- Lower deck of a 120 kg cargo drone's body; an upper deck lies 50 mm above. 60 a year.
- Datum: centre, x and y square to the body's sides.
- Four arm beams, 66 mm wide, lie on the diagonals, each on M5 bolts 153, 199 and 235 mm out, 23 mm either side.
- Side panels: tabs 24 x 3 mm, 187 mm out on x and y, 45 mm either side.
- M4 posts on every side: 172 mm out, ±55; 92 mm out, ±46.
- Curved walls flank each beam, radius 56 to 58.5 mm about points 246 mm out, ±87.5. Their 4 mm pegs: 191.9, ±63.4 and 209.5, ±40.8.
- A tray's 3.5 mm screws: 59 mm out on x and y.
- Modules 72 x 76 mm, their corners rounded to a 4 mm radius, enter from below, 136 mm out on x; like access on y.
- Opposite beams pull with 8.2 kN in the deck's plane.
- Rain. The shop can't cut carbon fibre.

The deck is a flat tie between four beams, so a flat sheet does it. I take 3 mm 6061-T6, cut by laser: sixty a year wouldn't pay for a punching tool.

An ear runs out 246 mm under each beam and is 70 mm wide at its end, so up to there the beam lies on metal over its full width. At the outermost bolts the ear is 72 mm wide, less two 5.3 mm holes. Even if the whole pull passed there, 8,200 / (61.7 x 3) gives 44 MPa, far below yield.

Arcs of 52.5 mm radius blend the ears into the body. They share their centres with the curved walls and leave a 3.5 mm rim outside them.

The bolt holes place the arms, so they are drilled to size after the laser. Tab slots are 3.3 mm wide, and posts and pegs get 4.5 mm holes. Four openings of 74 x 78 mm let the modules through with 1 mm all round.

The part in CadQuery (millimetres):

```python
"""Lower plate."""

import math
import cadquery as cq

ARM_ANGLES = (45, 135, 225, 315)
SIDE_ANGLES = (0, 90, 180, 270)
CLEAR = {3: 3.4, 4: 4.5, 5: 5.5, 6: 6.6, 8: 9}
TAPPING_CLEAR = 3.9
SHEET = 3
FRAME_HALF = 192
EAR_END, EAR_HALF, BLEND_R = 246, 35, 52.5
WALL_AT = 187
WALL_TABS = (-45, 45)
TAB_L = 24
TAB_PLAY = 0.3
WING_INSET = 3.5
PEG_POST = 6.5
PEG_ANGLES = (24, 52)
OUTER_POST = (172, 55)
HATCH_POST = (92, 46)
HATCH_WINDOW = (74, 78)
BOLT_ROWS, BOLT_HALF = (153, 199, 235), 23
SLEEVE_BORE = 5.3
RIB_SCREW_RS = (43, 59)
MODULE_X = 136
BOTH = (1, -1)


def polar(r, angle):
    return r * math.cos(math.radians(angle)), r * math.sin(math.radians(angle))


def turned(point, angle):
    c, s = polar(1, angle)
    return point[0] * c - point[1] * s, point[0] * s + point[1] * c


def mirrored_around(points, angles):
    """The points and their mirror images across the x axis, turned to each angle."""
    return [turned((x, s * y), a) for a in angles for x, y in points for s in BOTH]


def turned_solid(body, angle):
    return body.rotate((0, 0, 0), (0, 0, 1), angle)


BLEND_CENTRE = (EAR_END, EAR_HALF + BLEND_R)
PEG_OFFSETS = [polar(BLEND_R + WING_INSET + PEG_POST / 2, a) for a in PEG_ANGLES]
PEGS = [(BLEND_CENTRE[0] - dx, BLEND_CENTRE[1] - dy) for dx, dy in PEG_OFFSETS]
OUTER_POSTS = mirrored_around([OUTER_POST], SIDE_ANGLES)
HATCH_POSTS = mirrored_around([HATCH_POST], SIDE_ANGLES)
RIB_SCREWS = [polar(RIB_SCREW_RS[1], a) for a in SIDE_ANGLES]


def frame_plate():
    """What both plates share: four ears, the beams' bolts, the walls' slots and the standoffs."""
    plate = cq.Workplane("XY").rect(2 * FRAME_HALF, 2 * FRAME_HALF).extrude(SHEET)
    ears = cq.Workplane("XY").rect(2 * EAR_END, 2 * (EAR_HALF + 40)).extrude(SHEET)
    for angle in ARM_ANGLES[:2]:
        plate = plate.union(turned_solid(ears, angle))
    limit = cq.Workplane("XY").rect(2 * EAR_END, 2 * EAR_END).extrude(SHEET)
    plate = plate.intersect(turned_solid(limit, 45))

    bolts = [(x, BOLT_HALF) for x in BOLT_ROWS]
    plate = (
        plate.faces(">Z").workplane(origin=(0, 0, 0))
        .pushPoints(mirrored_around([BLEND_CENTRE], ARM_ANGLES)).circle(BLEND_R).cutThruAll()
        .pushPoints(mirrored_around(bolts, ARM_ANGLES)).hole(SLEEVE_BORE)
        .pushPoints(mirrored_around(PEGS, ARM_ANGLES)).hole(CLEAR[4])
        .pushPoints(OUTER_POSTS + HATCH_POSTS).hole(CLEAR[4])
    )

    tab_slots = (
        cq.Workplane("XY")
        .pushPoints([(WALL_AT, y) for y in WALL_TABS])
        .slot2D(TAB_L + SHEET + 2 * TAB_PLAY, SHEET + TAB_PLAY, 90)
        .extrude(SHEET)
    )
    for angle in SIDE_ANGLES:
        plate = plate.cut(turned_solid(tab_slots, angle))
    return plate


def make_lower_plate():
    plate = (
        frame_plate()
        .faces(">Z").workplane(origin=(0, 0, 0))
        .pushPoints(RIB_SCREWS).hole(TAPPING_CLEAR)
    )
    window = (
        cq.Workplane("XY")
        .center(MODULE_X, 0)
        .rect(*HATCH_WINDOW)
        .extrude(SHEET)
        .edges("|Z").fillet(5)
    )
    for angle in SIDE_ANGLES:
        plate = plate.cut(turned_solid(window, angle))
    return plate


result = make_lower_plate()
```
